- Holds a plug-in module in its bay; a thumb at the front releases it.
- Datum: card end of the case for x, outside of the side wall for y (inward), roof for z.
- Wall 0.76 thick. Two collars inside it, 3.76 outside and 1.0 high, at x 189 and 201, z 15.7.
- Wall slots 12.2 × 2.2, centred at x 243.4, z 15.7 ± 5.7.
- The bay's catching edge is at x 247.5. Engagement 2 to 3 outside the wall; the bay edge must push the latch in on insertion.
- Front panel at x 253.2 to 254, with a notch at z 9.7 to 21.7 that reaches y 5.6 and ends the travel.
- A moulded grip, 15 long and 4 thick, starts at x 263.2. It surrounds the latch, whose mid-plane there is y 4.6.
- Release at most 20 N at the grip. 100,000 a year.

A leaf that is its own spring needs no pivot. It is 0.76 mm stainless 420, stamped and bent soft with 1.14 mm inside radii, then hardened.

The leaf is 16 mm wide where it bends, from x = 204, and narrows to an 11 mm blade that passes the notch with 0.5 mm each side. Two teeth are turned out through the slots, 2.4 mm proud, with ramps toward the card end and square backs at x = 247.2. A slight bow leaves the leaf room to press on the wall, but a bow that only came back to the wall's inner face would touch it without force. So the bend at x = 216 is set 1.5° further, and the free leaf would reach 38 × tan 1.5° ≈ 1 mm past that face at x = 254. That preload takes about 2 N at the thumb. Positions given here are those on the wall. The model shows the latch free: until the wall holds it back, its teeth stand up to 0.8 mm further out, and its tip 1.6 mm.

With the thumb 67 mm from the bend, flush teeth take about 6 N plus preload. At the notch's edge the force is about 10 N with the preload, and the section through the nearer rivet hole sees 10 × 70 / 1.17 ≈ 600 MPa. Soft 420 would yield there.

Beyond the panel the blade cranks inward to y = 4.6, which is 0.4 mm inward of the grip's mid-plane. A 2.5 mm hole lets the plastic lock through it.

The model, in FreeCAD:

```python
"""Latch."""

import math

import FreeCAD as App
import Part
from FreeCAD import Vector

T = 0.76  # 22 gauge strip
FAN = 40
PLATE_T = 0.1
H = FAN + 2 * PLATE_T  # height of the case: a 40 mm fan between two thin plates
M = T / 2
RIVET_HOLE = 3.85
LATCH_Z, LATCH_W, BLADE_W, TEETH_W = 15.7, 16, 11, 12.8
LATCH_RIVETS = [(189, LATCH_Z), (201, LATCH_Z)]
LATCH_ROOT = 204
LATCH_R = 1.5 * T
PRELOAD = 1.5  # degrees that the free leaf is bent past the wall, at the top of its bow
TOOTH_X, TOOTH_END, TOOTH_H = 238.3, 247.2, 2.4
CRANK_X, GRIP_X, GRIP_Y = 260.9, 263.2, 4.6  # GRIP_Y: middle of the blade
BLADE_IN, KEY_X, KEY_D = 13, 7, 2.5  # the blade's length in the grip, and the hole that the plastic flows through


def left(direction):
    """Step from the middle line to the strip's left face."""
    return Vector(-direction.y, direction.x, 0) * M


def bent(line, start, end):
    """Strip bent to a middle line in XY, from start to end along Z."""
    corners = [Vector(x, y, start) for x, y in line]
    at = corners[0] + left((corners[1] - corners[0]).normalize())
    edges = []
    # out along one face, back along the other
    for path in (corners, corners[::-1]):
        for a, b, c in zip(path, path[1:], path[2:]):
            arrive, leave = (b - a).normalize(), (c - b).normalize()
            half = arrive.getAngle(leave) / 2
            setback = (LATCH_R + M) * math.tan(half)
            p = b - arrive * setback + left(arrive)
            q = b + leave * setback + left(leave)
            centre = b + (leave - arrive).normalize() * ((LATCH_R + M) / math.cos(half))
            middle = centre + (b - centre).normalize() * (p - centre).Length
            edges.append(Part.LineSegment(at, p).toShape())
            edges.append(Part.Arc(p, middle, q).toShape())
            at = q
        side = left((path[-1] - path[-2]).normalize())
        p, q = path[-1] + side, path[-1] - side
        edges.append(Part.LineSegment(at, p).toShape())
        edges.append(Part.LineSegment(p, q).toShape())
        at = q
    return Part.Face(Part.Wire(edges)).extrude(Vector(0, 0, end - start))


def turned(x, y, middle):
    """Point turned about another by the preload's angle."""
    a, dx, dy = math.radians(PRELOAD), x - middle[0], y - middle[1]
    return middle[0] + dx * math.cos(a) - dy * math.sin(a), middle[1] + dx * math.sin(a) + dy * math.cos(a)


def block(x0, x1, y0, y1, z0, z1):
    return Part.makeBox(x1 - x0, y1 - y0, z1 - z0, Vector(x0, y0, z0))


y, start, tip = T + M, LATCH_RIVETS[0][0] - 5, GRIP_X + BLADE_IN
bow = (LATCH_ROOT + 12, y + 0.6)
# the front is drawn along the wall and the root turned; the whole is turned back below
line = [turned(start, y, bow), turned(LATCH_ROOT, y, bow), bow, (LATCH_ROOT + 24, y), (CRANK_X - 0.3, y), (CRANK_X + 0.3, GRIP_Y), (tip, GRIP_Y)]
latch = bent(line, LATCH_Z - BLADE_W / 2, LATCH_Z + BLADE_W / 2)
latch = latch.fuse(bent(line[:4] + [(LATCH_ROOT + 27, y)], LATCH_Z - LATCH_W / 2, LATCH_Z + LATCH_W / 2))  # bowed, so that it presses on the wall

# two teeth, turned out through the wall: ramps to the rear, square backs
edge = TEETH_W / 2 - M
latch = latch.cut(block(TOOTH_X - 1, TOOTH_END + 1, T, 2 * T, LATCH_Z + edge - 1.7, LATCH_Z + BLADE_W))
latch = latch.cut(block(TOOTH_X - 1, TOOTH_END + 1, T, 2 * T, LATCH_Z - BLADE_W, LATCH_Z - edge + 1.7))
teeth = bent([(-TOOTH_H, LATCH_Z - edge), (y, LATCH_Z - edge), (y, LATCH_Z + edge), (-TOOTH_H, LATCH_Z + edge)], TOOTH_X, TOOTH_END)
# X to Y, Y to Z, Z to X
latch = latch.fuse(teeth.rotated(Vector(0, 0, 0), Vector(1, 1, 1), 120))
ramp = Part.makePolygon([
    Vector(TOOTH_X, 0, 0),
    Vector(TOOTH_X, -TOOTH_H, 0),
    Vector(TOOTH_END - 1.4, -TOOTH_H, 0),
    Vector(TOOTH_X, 0, 0),
])
latch = latch.cut(Part.Face(ramp).extrude(Vector(0, 0, H)))

latch = latch.cut(Part.makeCylinder(KEY_D / 2, T, Vector(GRIP_X + KEY_X, GRIP_Y - M, LATCH_Z), Vector(0, 1, 0)))

# the free latch: its root lies flat on the wall, and its front reaches past the wall's inner face
latch = latch.removeSplitter().rotated(Vector(*bow, 0), Vector(0, 0, 1), -PRELOAD)
for x, z in LATCH_RIVETS:
    latch = latch.cut(Part.makeCylinder(RIVET_HOLE / 2, T, Vector(x, T, z), Vector(0, 1, 0)))

result = latch
Part.show(result)
```
